In a palletising robot, this part turns on the shoulder axis and drives the upper arm through a rod, whose 50 mm pin lies 450 mm behind the axis; the rod's eye is 45 mm wide and runs in the robot's middle plane. Measured to the right of that plane, the reducer's output face is at 146 mm (120 mm pilot, twelve M16 screws on a 200 mm circle) and its 345 mm case begins at 153 mm, the lower arm's leg ends at 104 mm as cast and at 100 mm where it is faced, within 90 mm of the axis, and the frame's cheek begins at 172 mm; an 82 mm stub on the axis carries that leg's bearing, and a counterweight is held by four M20 screws 600 mm behind the axis, 180 mm apart across and 80 mm in height, centred 12 mm below the axis. Rubber buffers end the part's swing: one on the frame's right cheek meets it from below when the pin has sunk 28.6 degrees, and two on the lower arm meet it when that arm leans 65.6 degrees either way from square to it, each 0.6 degrees past the working limit. The hardest blow is 1360 J, taken in 20 mm. The rod loads the pin with 22 kN at rest and 60 kN at the drive's peak, and 300 are needed a year.

The drive is on the right and the rod in the middle, so the part must carry its load sideways as well as back. Ductile iron, sand cast in a core package, gives that shape in one piece.

A web 59 mm thick runs back from the hub, 4 mm clear of the lower arm's leg as cast and 5 mm clear of the cheek. Behind the hub, an 18 mm floor joins it to a fork in the middle plane; over its last 50 mm it thins to 8.5 mm at the counterweight's flange, to clear the frame. The fork's prongs are 44 mm thick and 52 mm apart, which leaves 3.5 mm each side of the rod's eye. An 88 mm hole through the web lets the pin's parts in from the right.

The offset bends the web sideways. Its stress is highest in the blends at the web's edges, an estimated 83 MPa at rest and about 225 MPa at peak torque, still to be tested. The web's upper edge is blended into the hub for that reason. Both edges of the web and a block ahead of the hub meet the buffers. The hardest blow averages 68 kN there and more at its end; the stresses above leave it out, so the test must include it.

A 38 mm flange takes the counterweight's screws. Hub, fork and flange are milled, and the reducer's pilot is ground true to the stub's bore.

The model, in CadQuery:

```python
"""Crank."""

import math
import cadquery as cq

CRANK = 450
DRAFT = 1.5
STOCK = 4
LEAD = 1
PITCH = {16: 2}
SHOULDER_CARRIER = 266
SHOULDER_Y = 146
ARM_PILOT = 120
CARRIER_CIRCLE = 200
HUB_D = 392
RIGHT_LEG = (-100, -56)
BUFFER_LENGTH, BUFFER_RUBBER, BUFFER_RIB = 42, 28, 41  # along the struck face, rubber before the rib, the rib's thickness; takes the crank's 240 J in 14 mm when the arm is stretched out
BUFFER_Y = 128
BUFFER_WALL = 6
BUFFER_X, BUFFER_Z, BUFFER_LEAN = -72, 305, -8  # middle of the struck face of the lower arm's long buffer, which meets the crank's upper edge
STOP_R = 203  # the stiff buffer rides outside this radius
CRANK_BUFFER = 26
FOLD, OVERRUN = 65, 0.6  # degrees that the lower arm may lean from square to the crank; the buffers touch so far past each limit
CRANK_WEB, CRANK_RIM = (-167, -108), 356  # outer and inner face; the rim stands round the reducer's case
CRANK_KEEL = [(-430, -95), (-50, -184)]  # lower edge, which meets the buffer on the right cheek
CRANK_SIDE = [(-590, -92, 10), (*CRANK_KEEL[0], 100), (*CRANK_KEEL[1], 20), (-50, 30, 12), (-180, 30, 12), (-203, -36, 30), (-450, 60, 120), (-590, 60, 10)]  # its upper edge is blended into the disc
CRANK_FLOOR, CRANK_FLOOR_T = [(-580, -125), (-580, 60), (-345, 60, 10), (-345, -20, 30), (-272, -101, 140), (-150, -117), (-150, -125)], 18  # between web and fork, running out into the web
CRANK_FORK = [(-575, -90, 10), (-335, -100, 25), (-335, 8, 25), (-430, 64, 70), (-575, 64, 10)]
WEIGHT_X, WEIGHT_FLANGE, WEIGHT_SEAT = -600, 38, 150
WEIGHT_SCREWS = [(z, y) for z in (-52, 28) for y in (-90, 90)]
PRONG_IN, PRONG_OUT = 26, 70  # forks at both ends of the parallel rod
BIG_EYE_COLLAR = 50
STUB_Y, STUB_SHANK, STUB_GRIP, STUB_HEAD = RIGHT_LEG[0] + 2, 82, 35, (90, 6)  # the ground stub for the bearing in the lower arm's leg is pressed through the crank, up to its head


def outline(corners, at="XY", inset=0.0):
    """A closed wire through corners (a, b) or (a, b, radius), its sides moved in by inset."""
    points = [cq.Vector(c[0], c[1], 0) for c in corners]
    hand = math.copysign(1, sum(p.cross(q).z for p, q in zip(points, points[1:] + points[:1])))
    bends = []
    for k, corner in enumerate(corners):
        come, go = (points[k] - points[k - 1]).normalized(), (points[(k + 1) % len(points)] - points[k]).normalized()
        turn = math.atan2(come.cross(go).z, come.dot(go))
        tip = points[k] + cq.Vector(0, 0, hand).cross(come + go).normalized() * (inset / math.cos(turn / 2))
        radius = max(corner[2] - inset * math.copysign(1, turn * hand), 1) if len(corner) > 2 and corner[2] else 0
        leg = radius * math.tan(abs(turn) / 2)
        if radius:
            middle = tip + (go - come).normalized() * (radius * (1 / math.cos(turn / 2) - 1))
            bends.append([tip - come * leg, middle, tip + go * leg])
        else:
            bends.append([tip])
    wire = cq.Workplane(at).moveTo(bends[0][-1].x, bends[0][-1].y)
    for bend in bends[1:] + bends[:1]:
        wire = wire.lineTo(bend[0].x, bend[0].y)
        if len(bend) == 3:
            wire = wire.threePointArc((bend[1].x, bend[1].y), (bend[2].x, bend[2].y))
    return wire.close()


def box_corners(a0, a1, b0, b1, radius=0):
    return [(a0, b0, radius), (a1, b0, radius), (a1, b1, radius), (a0, b1, radius)]


def polar(diameter, angles):
    return [(diameter / 2 * math.cos(math.radians(a)), diameter / 2 * math.sin(math.radians(a))) for a in angles]


def flank(y, x=0, z=0, way=None):
    """A plane square to the arm's pivots, looking away from the middle unless told."""
    return cq.Plane((x, y, z), (1, 0, 0), (0, way or math.copysign(1, y), 0))


def side_view(y):
    return cq.Plane((0, y, 0), (1, 0, 0), (0, -1, 0))


def lean(height):
    return abs(height) * math.tan(math.radians(DRAFT))


def slab(corners, start, end, edge, parting=None):
    """A cast plate, drafted away from its parting (its start, if none is given), with rounded free edges."""
    parting = start if parting is None else parting
    sections = [outline(corners, side_view(h), lean(h - parting)).val() for h in sorted({start, parting, end})]
    plate = cq.Workplane(obj=cq.Solid.makeLoft(sections, True))
    for h in sorted({start, end} - {parting}):
        plate = plate.edges().filter(lambda e: abs(e.Center().y - h) < 0.001).fillet(edge)
    return plate


def round_body(points, at=None):
    """A round piece on the plane's axis, from (diameter, z) or (diameter, z, radius)."""
    body = outline([(d / 2, *rest) for d, *rest in points], "XZ").revolve(360, (0, 0, 0), (0, 1, 0))
    return cq.Workplane(obj=body.val().moved(cq.Location(at))) if at else body


def boss(at, diameter, start, end, edge=4, parting=None):
    """A cast boss on the plane's axis, drafted away from its parting (its start, if none is given)."""
    if parting is None:
        return round_body([(0, start), (diameter, start), (diameter - 2 * lean(end - start), end, edge), (0, end)], at)
    return round_body([(0, start), (diameter - 2 * lean(start - parting), start, edge), (diameter, parting), (diameter - 2 * lean(end - parting), end, edge), (0, end)], at)


def plug(at, diameter, start, end):
    return round_body([(0, start), (diameter, start), (diameter, end), (0, end)], at)


PAD_CORNER = 10
DRILL_POINT = 140


def seat(at, d, depth=0, fit=False, stock=STOCK + 1):
    """Cutter for a faced boss, or a bore; a fit has a lead-in."""
    mouth = [(d + 2 * LEAD, 0), (d, -LEAD)] if fit else [(d, stock)]
    return round_body([(0, 0 if fit else stock), *mouth, (d, -depth), (0, -depth)], at)


def pad(at, length, width, stock=STOCK + 1):
    """Cutter for a flat, with the cutter's corners."""
    return outline(box_corners(-length / 2, length / 2, -width / 2, width / 2, PAD_CORNER), at).extrude(stock)


def drill_end(d, depth):
    return [(d, -depth), (0, -depth - d / 2 / math.tan(math.radians(DRILL_POINT / 2)))]


def at_spots(at, spots, points):
    cutter = round_body(points).val()
    return [cutter.moved(cq.Location(at) * cq.Location((a, b, 0))) for a, b in spots]


def drilled(at, spots, d, depth, sink, stock):
    """Cutters for holes with a counterbore or spot face (d, depth)."""
    return at_spots(at, spots, [(0, stock), (sink[0], stock), (sink[0], -sink[1]), (d, -sink[1]), *drill_end(d, depth)])


def tapped(at, spots, d, depth):
    pitch = PITCH[d]
    return at_spots(at, spots, [(0, 1), (d, 1), (d, -depth), (d - pitch, -depth), *drill_end(d - pitch, depth + 2 * pitch)])


CARRIER_SCREWS = polar(CARRIER_CIRCLE, [post + a for post in (60, 180, 300) for a in (-27, -9, 9, 27)])

FOLD_BUFFER_AT = cq.Location((BUFFER_X, 0, BUFFER_Z), (0, 1, 0), BUFFER_LEAN)


def arm_face_cuts(side, wall):
    """Where a shoulder reducer's carrier is screwed on."""
    face = flank(side * SHOULDER_Y)
    return [seat(face, SHOULDER_CARRIER + 20), seat(face, ARM_PILOT, 6, fit=True), *tapped(face, CARRIER_SCREWS, 16, wall)]


def stop_block(start, end):
    """Cast where the stiff buffer's face arrives; corners run on from that face and out from the buffer's middle."""
    width = BUFFER_RUBBER + BUFFER_RIB + BUFFER_WALL
    turn = cq.Location((0, 0, 0), (0, 1, 0), CRANK_BUFFER + FOLD + OVERRUN)
    block = slab([(0, -60, 4), (110, -125, 4), (40, 10, 20), (0, 21, 4)], start, end, 3)
    return cq.Workplane(obj=block.val().moved(turn * cq.Location((width / 2, 0, STOP_R + BUFFER_LENGTH / 2))))


def crank_skin():
    outer, inner = CRANK_WEB
    fold = cq.Location((0, 0, 0), (0, 1, 0), -FOLD - OVERRUN)
    anvil = [(fold * FOLD_BUFFER_AT * cq.Location((0, 0, z))).toTuple()[0] for z in (-115, 100)]  # upper edge, which meets the long buffer
    web = (
        slab([*CRANK_SIDE[:3], (-172, 78, 10), (anvil[0][0], anvil[0][2], 25), (anvil[1][0], anvil[1][2], 30), (-480, 60, 80), CRANK_SIDE[-1]], -BUFFER_Y, outer, 5)
        .union(stop_block(-BUFFER_Y, outer))
        .cut(outline([(-365, outer - 20), (-400, outer), (-480, -142, 120), (-620, -142), (-620, outer - 20)]).extrude(200, both=True))  # it thins toward the counterweight
    )
    return (
        boss(flank(inner), HUB_D, 0, inner - outer, 5)
        .union(boss(flank(inner, way=1), 96, -2, STUB_Y + STOCK - inner, 2))  # shoulder for the bearing in the lower arm's leg
        .union(web)
        .union(slab(CRANK_SIDE, -BUFFER_Y, inner, 9))
        .cut(round_body([(0, STOCK), (CRANK_RIM, STOCK, 5), (CRANK_RIM + 2, 30), (0, 30)], flank(-SHOULDER_Y)))
        .union(outline(CRANK_FLOOR, cq.Plane((0, 0, -90), (1, 0, 0), (0, 0, 1))).extrude(CRANK_FLOOR_T))
        .union(slab(CRANK_FORK, -PRONG_OUT + 4, PRONG_OUT - 4, 8, 0))
        .union(boss(flank(0, -CRANK), 74, -PRONG_OUT - STOCK, PRONG_OUT + STOCK, 2, 0))
        .union(slab(box_corners(WEIGHT_X - STOCK - 1.5, WEIGHT_X + WEIGHT_FLANGE + 4.5, -94, 62, 8), -WEIGHT_SEAT, WEIGHT_SEAT, 5, 0))
        .cut(outline([(-430, -104), (-620, -69), (-620, -104)], "XZ").extrude(200, both=True))  # clears the frame's neck while the buffer gives
    )


def crank_room():
    return (
        outline([(-CRANK - 100, -70, 50), (-CRANK + 80, -70, 50), (-CRANK + 85, -18, 10), (-CRANK + 160, 10), (-CRANK + 160, 90), (-CRANK - 175, 90), (-CRANK - 175, 28), (-CRANK - 102, -4, 10)], "XZ")
        .extrude(PRONG_IN, both=True)
        .union(plug(flank(0, -CRANK), BIG_EYE_COLLAR - 2 * STOCK, -PRONG_OUT - 30, PRONG_OUT + 30))
        .union(plug(flank(0), STUB_SHANK - 2 * STOCK, -SHOULDER_Y - 30, -30))
        .union(plug(flank(0, -CRANK), 88, CRANK_WEB[0] - 20, CRANK_WEB[1] + 10))  # way in for the pin's sleeve
    )


def prong_cuts():
    """Faces of a fork of the parallel rod, and the bore for its pin."""
    return [cut for s in (-1, 1) for cut in (seat(flank(s * PRONG_OUT, -CRANK), 78, stock=8), seat(flank(s * PRONG_OUT, -CRANK), BIG_EYE_COLLAR, PRONG_OUT - PRONG_IN + 1, fit=True))]


def weight_face(x, way):
    return cq.Plane((x, 0, 0), (0, 0, 1), (way, 0, 0))


def crank_cuts():
    head = flank(STUB_Y - STUB_GRIP)
    return [
        *arm_face_cuts(-1, 29),
        seat(head, STUB_HEAD[0] + 2, stock=STUB_HEAD[1] + 2),
        seat(head, STUB_SHANK, STUB_GRIP + 1, fit=True),
        seat(flank(STUB_Y, way=1), 102),
        *prong_cuts(),
        pad(weight_face(WEIGHT_X, -1), 210, 320, stock=7),
        *drilled(weight_face(WEIGHT_X + WEIGHT_FLANGE, 1), WEIGHT_SCREWS, 24, WEIGHT_FLANGE, (36, 0), 6),
    ]


crank = crank_skin().cut(crank_room())
for cutter in crank_cuts():
    crank = crank.cut(cutter)

result = crank
```
